We need the anticlockwise propeller (seen from above) for a small indoor toy quadcopter, 400,000 a year. It goes on a plain 0.8 mm steel motor shaft and must come to rest at the right height without a gauge.

Heights from the motor can's top face: the motor's cap reaches 0.8 mm, the shaft ends at 4.9 mm. The propeller turns in a duct of 48.6 mm bore that runs from −3.5 to 4.8 mm. Struts below reach −0.4 mm. A domed grille above has its underside at 10 mm near the axis and about 6.4 mm at the duct's wall.

In hover it gives 0.14 N at 27,400 rpm for about 0.7 mN m; at full throttle 0.24 N at 36,700 rpm. It will strike curtains and fingers, so it should bend before it breaks or cuts.

Polypropylene bends when it strikes something, and moulding gives the twisted blades in one shot. Two blades span 45 mm, which leaves 1.8 mm to the duct. The chord is widest, 7.8 mm, at 13.5 mm radius, where the blade falls 2.15 mm across it: a pitch of 2π x 13.5 x 2.15/7.8 = 23 mm.

Blades are 0.85 mm thick in the middle and 0.5 mm at the edges, so that they fill. One weighs about 0.1 g, centred some 12 mm out. At 36,700 rpm it pulls about 18 N, some 5 MPa across its root.

The 4.2 mm hub grips the shaft with three flats on a 0.72 mm circle, 0.08 mm under the shaft's diameter. Between them the bore is wider, so the hub can give as it goes on. The bore ends at the shaft's tip and stops the hub 0.2 mm above the cap. A 0.5 mm vent lets the air out. Fine raised veins decorate the top.

The model, in FreeCAD:

```python
"""Propeller B, drawn in its place: z = 0 is the floor, and the motor can's top face lies at z = 32.3."""

import math
import FreeCAD as App
import Part
from FreeCAD import Vector

MOTOR_L = 16
MOTOR_BOSS_H = 0.4
SHAFT_D = 0.8
SHAFT_L = 4.5
MOTOR_Z = 16.3
HUB_BORE_D, HUB_PRESS, HUB_VENT_D = 0.96, 0.08, 0.5  # three flats in the bore lie this much under the shaft's diameter
HUB_D, HUB_Z, HUB_TOP, BLADE_Z = 4.2, 33.3, 39, 36
BLADE_ROWS = [(1, 1.5, 2.3), (3.5, 2.3, 2.5), (6, 2.95, 2.55), (8.5, 3.45, 2.5), (11, 3.75, 2.35), (13.5, 3.9, 2.15),
              (16, 3.85, 1.85), (18, 3.55, 1.55), (19.7, 3.05, 1.25), (21, 2.35, 0.9), (22, 1.45, 0.5), (22.5, 0.6, 0.2)]
BLADE_T, BLADE_EDGE, CAMBER = 0.85, 0.5, 0.05  # thick enough to fill
VEINS = [((3.5, 0.2), (21.3, 0.1)), ((5, -0.5), (13, -2.8)), ((10, -0.5), (16.5, -2.9)), ((14.5, -0.5), (19.3, -2.2)), ((13, 0.6), (16, 2.9))]


def spline(points):
    """An edge through the points, evenly spaced in parameter."""
    curve = Part.BSplineCurve()
    curve.interpolate(Points=points, Parameters=[float(i) for i in range(len(points))])
    return curve.toShape()


def camber_line(half, fall, s):
    """A point of the blade's mean line; s runs from -1 at the trailing edge to 1 at the leading edge."""
    return half * s, BLADE_Z + fall * s / 2 + 2 * CAMBER * half * (1 - s * s)


def blade():
    """One twisted blade along +x, for turning anticlockwise, with raised veins on top."""
    sections = []
    for x, half, fall in BLADE_ROWS:
        slant = math.hypot(1, fall / (2 * half))
        skins = []
        for side in (1, -1):
            points = []
            for s in (-1, -0.6, 0, 0.6, 1):
                y, z = camber_line(half, fall, s)
                points.append(Vector(x, y, z + side * slant * (BLADE_T + (BLADE_EDGE - BLADE_T) * s**4) / 2))
            skins.append(points)
        upper, lower = skins
        sections.append(Part.Wire([spline(upper), Part.makeLine(upper[-1], lower[-1]),
                                   spline(lower[::-1]), Part.makeLine(lower[0], upper[0])]))
    plain = Part.makeLoft(sections, True, False, False, 8)
    raised = plain.translated(Vector(0, 0, 0.12))
    veins = []
    for start, end in VEINS:
        run = Vector(*end) - Vector(*start)
        vein = Part.makeBox(run.Length, 0.35, HUB_TOP - HUB_Z, Vector(0, -0.35 / 2, HUB_Z))
        vein.rotate(Vector(0, 0, 0), Vector(0, 0, 1), math.degrees(math.atan2(run.y, run.x)))
        vein.translate(Vector(*start))
        veins.append(raised.common(vein))
    return plain.multiFuse(veins)


def bore(length):
    """The shaft's bore: a round hole with three flats."""
    r = HUB_BORE_D / 2
    half_arc = math.pi / 3 - math.acos((SHAFT_D - HUB_PRESS) / 2 / r)

    def at(angle):
        return Vector(r * math.cos(angle), r * math.sin(angle), HUB_Z)

    edges = []
    for i in range(3):
        middle = i * 2 * math.pi / 3
        following = middle + 2 * math.pi / 3
        edges.append(Part.Arc(at(middle - half_arc), at(middle), at(middle + half_arc)).toShape())
        edges.append(Part.makeLine(at(middle + half_arc), at(following - half_arc)))
    return Part.Face(Part.Wire(edges)).extrude(Vector(0, 0, length))


def make_propeller_b():
    shaft_end = MOTOR_Z + MOTOR_L + MOTOR_BOSS_H + SHAFT_L
    hub_r = HUB_D / 2
    hub_top = Part.makeCone(hub_r, hub_r - 0.05, HUB_TOP - BLADE_Z, Vector(0, 0, BLADE_Z))
    hub_top = hub_top.makeFillet(0.5, [e for e in hub_top.Edges if e.CenterOfMass.z > HUB_TOP - 0.01])
    hub_top = hub_top.cut(Part.makeCone(0.9, 1.1, 0.2, Vector(0, 0, HUB_TOP - 0.2)))
    hub = Part.makeCone(hub_r - 0.05, hub_r, BLADE_Z - HUB_Z, Vector(0, 0, HUB_Z)).fuse(hub_top)

    one = blade()
    propeller = hub.fuse(one).fuse(one.rotated(Vector(0, 0, 0), Vector(0, 0, 1), 180))
    propeller = propeller.cut(Part.makeCylinder(HUB_VENT_D / 2, HUB_TOP - HUB_Z, Vector(0, 0, HUB_Z)))
    # three flats bite on the shaft, and the bore's end stops the hub clear of the motor
    propeller = propeller.cut(bore(shaft_end - HUB_Z))
    return propeller.cut(Part.makeCone(0.7, 0.3, 0.4, Vector(0, 0, HUB_Z)))


result = make_propeller_b()
Part.show(result)
```
